Inside a shunter's equipment bay, electrical units stand on rubber mounts beside an upright steel web. A pair of arms reaches out from the web to carry each unit. Every arm takes two mounts, 30 mm across with M8 studs, at 93 and 263 mm from the web's face. The heavier unit weighs 20 kg, centred between the mounts, and the machine has no suspension, so allow 5 g. A battery plug limits the reach to 360 mm. The bay is damp at times. Yearly need: 160.

Half of 20 kg at 5 g is 490 N on each arm, acting 178 mm from the web, which makes 87 Nm at the root. A flat bar shape, 60 mm wide and 10 mm thick, has a section modulus of 1,000 mm³ there, so it sees 87 MPa. S355 takes that with a factor of four, and no rib is needed underneath, where the mounts' nuts must be reached.

The arm is laser cut from plate, with both 9 mm stud holes in the same run, and welded to the web by its square end. The width leaves 15 mm of plate on each side of a 30 mm mount. It ends 30 mm beyond the outer stud, 293 mm from the web, with the two free corners rounded to 15 mm for hands and cables. Paint goes on with the frame.

The model, in CadQuery:

```python
"""Box arm. y is measured from the machine's middle, so the web's face lies at y = 112."""

import cadquery as cq

SIDES = (-1, 1)
CLEAR = {3: 3.4, 4: 4.5, 5: 5.5, 6: 6.6, 8: 9, 10: 11, 12: 13.5, 16: 17.5, 20: 22}  # ISO 273 clearance holes


def corners(x, y, about=(0, 0)):
    return [(about[0] + i * x, about[1] + j * y) for i in SIDES for j in SIDES]


WEB_Y, WEB_T = 100, 12
BOX = (500, 230, 110)
BOX_Y = 290
BOX_ARM_T = 10
BOX_FEET = corners(220, 85)

arm = (
    cq.Workplane("XY", origin=(0, WEB_Y + WEB_T, 0))
    .box(60, BOX_Y + BOX[1] / 2 - (WEB_Y + WEB_T), BOX_ARM_T, centered=(True, False, True))
    .edges("|Z and >Y")
    .fillet(15)
    .faces(">Z")
    .workplane(origin=(0, 0, 0))
    .pushPoints([(0, BOX_Y + y) for _, y in BOX_FEET[:2]])
    .hole(CLEAR[8])
)

result = arm
```
